A keyboard drawer in a 19-inch rack needs a front that hides its slides and gives the hand something to pull. The tray behind it is 414.6 mm wide; the slides beside it reach 220.5 mm either side of the middle. The drawer's shell is 444 mm wide and 88 mm high. Its rack ears, 1.5 mm thick, turn outwards at the front in bends of 3 mm outside radius, which start 220.5 mm either side of the middle; when the drawer is shut, the front lies between them with its back level with theirs. A 19 mm cam lock with a 23 mm flange sits on the centre line, 51 mm above the front's lower edge. Someone may lean on the pull with 100 N. Yearly need: 25.

One piece of 1.5 mm DC01 sheet, laser cut and bent once, makes both face and pull. It is 440 mm wide and 80 mm high. At 443 mm it would cover the slide ends whole, but be too wide to pass between the ears: it would strike their bends 0.7 mm before the drawer is shut. 440 mm clears the bends by 0.8 mm and leaves only the outer 0.5 mm of each slide uncovered.

The top edge is folded forwards into a lip that reaches 12 mm from the back of the face. It runs the full width, so either hand finds it. Leaning on it with 100 N over an 80 mm wide hand gives 100 x 10.5/30 = 35 MPa at the bend. The 3 mm inside radius rounds only the bend. The laser leaves the lip's free edge, which the fingers close on, square; both its corners are therefore rounded to 0.5 mm before coating.

The lock's hole is 19.4 mm, which its flange covers. The face is spot welded to the tray, so no screw heads show, and both are powder coated together.

CAD program (build123d, mm):

```python
"""Drawer front."""

from functools import cache
from build123d import *

RIGHT = (1, 0, 0)
FRONT = (0, -1, 0)
CUT = Mode.SUBTRACT
ON_FLOOR = (Align.CENTER, Align.CENTER, Align.MIN)


def facing(point, way):
    return Location(Plane(origin=point, z_dir=way))


SHEET = 1.5
FACE_W, FACE_Z, FACE_H, FACE_LIP = 440, 7, 80, 12  # passes between the bends of the shell's ears
FACE_EDGE_R = 0.5  # where the fingers close on the lip
LOCK_D, LOCK_Z = 19, 58


def about(size, middle=0):
    return middle - size / 2, middle + size / 2


def rod(d, start, way, length, mode=Mode.ADD):
    with Locations(facing(start, way)):
        Cylinder(d / 2, length, align=ON_FLOOR, mode=mode)


def folded(points, t, r, plane=Plane.XY):
    """Section of sheet t thick that lies to the left of a line with square corners, bent at the inside radius r."""
    corners = [Vector(p) for p in points]
    ways = [(b - a).normalized() for a, b in zip(corners, corners[1:])]
    lefts = [Vector(-w.Y, w.X) * t for w in ways]
    inner = [corners[0] + lefts[0], *(c + a + b for c, a, b in zip(corners[1:], lefts, lefts[1:])), corners[-1] + lefts[-1]]
    face = Face(Wire.make_polygon([*corners, *inner[::-1]]))
    for k, (a, b) in enumerate(zip(ways, ways[1:]), 1):
        for point, radius in zip((corners[k], inner[k]), (r + t, r) if a.cross(b).Z > 0 else (r, r + t)):
            face = face.fillet_2d(radius, [face.vertices().sort_by_distance(point)[0]])
    return plane * face


def sweep_straight(section, way, span, mode=Mode.ADD):
    """Extrudes a section from one end of span to the other."""
    extrude(Pos(Vector(way) * span[0]) * section, amount=span[1] - span[0], dir=way, mode=mode)


@cache
def make_drawer_front():
    with BuildPart() as front:
        sweep_straight(folded([(0, 0), (0, FACE_H), (-FACE_LIP, FACE_H)], SHEET, 2 * SHEET, Plane.YZ), RIGHT, about(FACE_W))
        fillet(front.edges().filter_by(Axis.X).group_by(Axis.Y)[0], FACE_EDGE_R)
        rod(LOCK_D + 0.4, (0, 0, LOCK_Z - FACE_Z), FRONT, SHEET, CUT)
    return front.part


result = make_drawer_front()
```
